- In a prosthetic leg, the thigh side turns on a round post of the knee side. This part keeps the two from pulling apart and still lets them turn.
- Datum: the post's end face, 20 mm across, with an M14 x 1 hole tapped 11.8 mm deep.
- A bronze ring, 20.4 mm inside and 28 mm outside, lies round the post with its top 0.04 mm below the datum. It must be held down with that play.
- On the same axis, an M5 thread lies 13.4 to 21.5 mm below the datum, for a locking screw.
- Room above: a bore of 28.6 mm up to 4.7 mm, then one of 28 mm from 5.9 to 19.8 mm.
- Stairs tip the joint with 165 N·m, at most 245, about an edge 21.5 mm from the axis: up to 11.4 kN of pull.
- It must not work loose. Moisture is present.
- 2,000 a year.

A pull of up to 11.4 kN comes and goes as the wearer walks, so the thread must be preloaded well beyond it. Tightening with 70 N·m gives about 70 / (0.17 × 0.014) = 29 kN. The weakest section is the thread relief, 12.6 mm outside and 5.5 mm inside: 101 mm², or about 290 MPa. Stainless 420 hardened to 42 HRC carries that and resists moisture.

The flange is 28 mm across and 4.3 mm thick. It seats on the post's end and reaches 4 mm past it over the bronze ring, so the preload goes into the post and the ring keeps its 0.04 mm of play.

A 17 mm hexagon, 5 mm high, takes the spanner. An M5 screw passes through the middle, with its head sunk in the hexagon. Its pitch differs from the stud's, so the two cannot unscrew together, and it is a second hold if the stud breaks. All round features are turned from bar; only the hexagon is milled.

CAD program (CadQuery, mm):

```python
"""Adapter stud. Z runs up its axis; the post's end face lies at POST_TOP, 41.74 mm above the origin."""

import math
import cadquery as cq

RELIEF_R = 0.5
GLIDE_T = 1.2
SMALL_GLIDE = (20.4, 28)
SMALL_GLIDE_Z = 40.5
END_PLAY = 0.04
POST_TOP = SMALL_GLIDE_Z + GLIDE_T + END_PLAY
STUD_THREAD, STUD_L, STUD_FLANGE, STUD_END, STUD_FLATS = 14, 10.2, 46, 51, 17
STUD_RELIEF_D, STUD_RELIEF_WIDTH = 12.6, 2
STUD_BORE_D, STUD_CBORE_D = 5.5, 9

# threaded post with its relief groove, and the flange
stud = (
    cq.Workplane("XZ")
    .moveTo(0, POST_TOP - STUD_L)
    .lineTo(12.6 / 2, POST_TOP - STUD_L)
    .lineTo(STUD_THREAD / 2, POST_TOP - STUD_L + 0.7)
    .lineTo(STUD_THREAD / 2, POST_TOP - STUD_RELIEF_WIDTH)
    .lineTo(STUD_RELIEF_D / 2 + RELIEF_R, POST_TOP - STUD_RELIEF_WIDTH)
    .tangentArcPoint((-RELIEF_R, RELIEF_R))
    .lineTo(STUD_RELIEF_D / 2, POST_TOP - RELIEF_R)
    .tangentArcPoint((RELIEF_R, RELIEF_R))
    .lineTo(SMALL_GLIDE[1] / 2, POST_TOP)
    .lineTo(SMALL_GLIDE[1] / 2, STUD_FLANGE - 1)
    .lineTo(SMALL_GLIDE[1] / 2 - 1, STUD_FLANGE)
    .lineTo(0, STUD_FLANGE)
    .close()
    .revolve(360, (0, 0, 0), (0, 1, 0))
)

# hexagon, corners on the X axis
hexagon = (
    cq.Workplane("XY", origin=(0, 0, STUD_FLANGE))
    .polygon(6, STUD_FLATS / math.cos(math.radians(30)))
    .extrude(STUD_END - STUD_FLANGE)
)

# stepped bore
result = (
    stud.union(hexagon)
    .faces(">Z")
    .workplane(origin=(0, 0, STUD_END))
    .cboreHole(STUD_BORE_D, STUD_CBORE_D, STUD_END - STUD_FLANGE)
)
```
